An X-ray collimator shapes the rays and projects a light field that shows where they will fall. Both leave through an opening in its steel bottom plate. This part closes that opening against dust and fingers.

- Opening: 140 mm across and 150 mm front to back.
- M4 threads in the plate, from the opening's centre: 82 mm to either side and 88 mm to front and back.
- Two rails, 16 mm wide and 280 mm long, are screwed on over the part through the same threads and hold accessory filters.
- Light must pass clearly, and the part should take as much of the rays as 0.5 mm of aluminium at most.
- It hangs over the patient, so it must not splinter, and it is wiped daily.
- One per collimator, 150 a year.

Clear to light and nearly clear to X-rays points to a thin plastic pane. Acrylic of 2 mm takes about as much of the rays as 0.4 mm of aluminium. Glass would absorb more and could splinter over the patient. The pane is cut by laser, which leaves smooth edges on acrylic but also stress in them, round the holes too. The alcohol in many disinfectant wipes makes such edges craze and crack. After cutting, the pane is therefore annealed at 80 °C for two hours and cooled slowly, before any wipe touches it.

It measures 180 × 196 mm and laps the opening by 20 mm at the sides and 23 mm at front and back. The side edges end flush with the outer edges of the two rails. Each rail therefore presses on the pane along its whole length, and the pane needs no frame or glue.

Four 4.5 mm holes pass the rails' M4 screws with play, so that the screws don't press sideways on the acrylic and start cracks. Their edges stay 5.7 mm from the pane's side edges for the same reason. The corners are rounded to 4 mm.

The part in build123d (millimetres):

```python
"""Exit window."""

from build123d import *

CLEAR = {3: 3.4, 4: 4.5, 5: 5.5, 6: 6.6, 8: 9, 10: 11, 12: 13.5}  # ISO 273, medium


def grid(us, vs):
    return [(u, v) for u in us for v in vs]


def both(size, centre=0):
    return (centre - size, centre + size)


FILTER_RAIL_X = 82
WINDOW_HOLES = grid(both(FILTER_RAIL_X), both(88))


def pierce(points, d):
    """Round holes in a sketch."""
    with Locations(*points):
        Circle(d / 2, mode=Mode.SUBTRACT)


with BuildPart() as pane:
    with BuildSketch():
        RectangleRounded(180, 196, 4)
        pierce(WINDOW_HOLES, CLEAR[4])
    extrude(amount=2)

result = pane.part
```
